- Leads the sewing thread along the side of a machine's arm, on its way from the thread stand to the tension discs.
- It stands in a painted cast iron wall 8 mm thick, in an M5 thread, square to the wall. The wall's outer face is the datum.
- The thread should run 12 to 18 mm out from the datum, clear of the paint, and must not jump off when it goes slack.
- Pull of the thread: a few newtons. It runs for whole shifts and must not fray.
- No paint or plating may wear off onto light-coloured thread.
- 400 a year, two to a machine.

The thread runs through a 2 mm cross hole, 15 to 15.4 mm out from the wall, so it can't jump off when it goes slack. A hook would be quicker to thread but could lose it.

The pin is turned from 303, which machines cleanly and needs no coating that could rub off. Tumbling rounds the edges of the hole, where the thread would fray.

The shank is 5 mm in diameter and ends 20 to 20.4 mm from the wall with a small chamfer. A few newtons hardly load it, so the diameter simply follows the M5 thread.

A collar of 8 x 2 mm sets how deep the pin goes. Under it a neck of 3.8 mm gives the threading tool its run-out, so that the collar can reach the wall. The threaded end is 7 mm long and stays inside the 8 mm wall.

With the collar tight, nothing would set which way the hole points. It could stand up to 90 degrees off the thread's path, and the thread would then bend sharply over both edges of the hole and fray. So the pin goes in with medium threadlocker: screw it down to the collar, then turn it back, by less than half a turn, until the hole lies along the arm. With a pitch of 0.8 mm that leaves at most 0.4 mm under the collar and puts the hole at most 15.4 mm out; the locked thread, not the collar, then holds the pin square.

The model, in CadQuery:

```python
"""Guide pin."""

import cadquery as cq

# (diameter, z) corners of the turned profile
steps = [(0, -7), (3.8, -7), (5, -6.4), (5, -2), (3.8, -2), (3.8, 0), (8, 0), (8, 2), (5, 2), (5, 19), (4, 20), (0, 20)]  # M5

pin = (
    cq.Workplane("XZ")
    .polyline([(d / 2, z) for d, z in steps])
    .close()
    .revolve(360, (0, 0), (0, 1))
)

# set along the arm by turning the pin back from its collar, and locked there
pin = pin.cut(cq.Workplane("YZ", origin=(3, 0, 15)).circle(2 / 2).extrude(-6))

result = pin
```
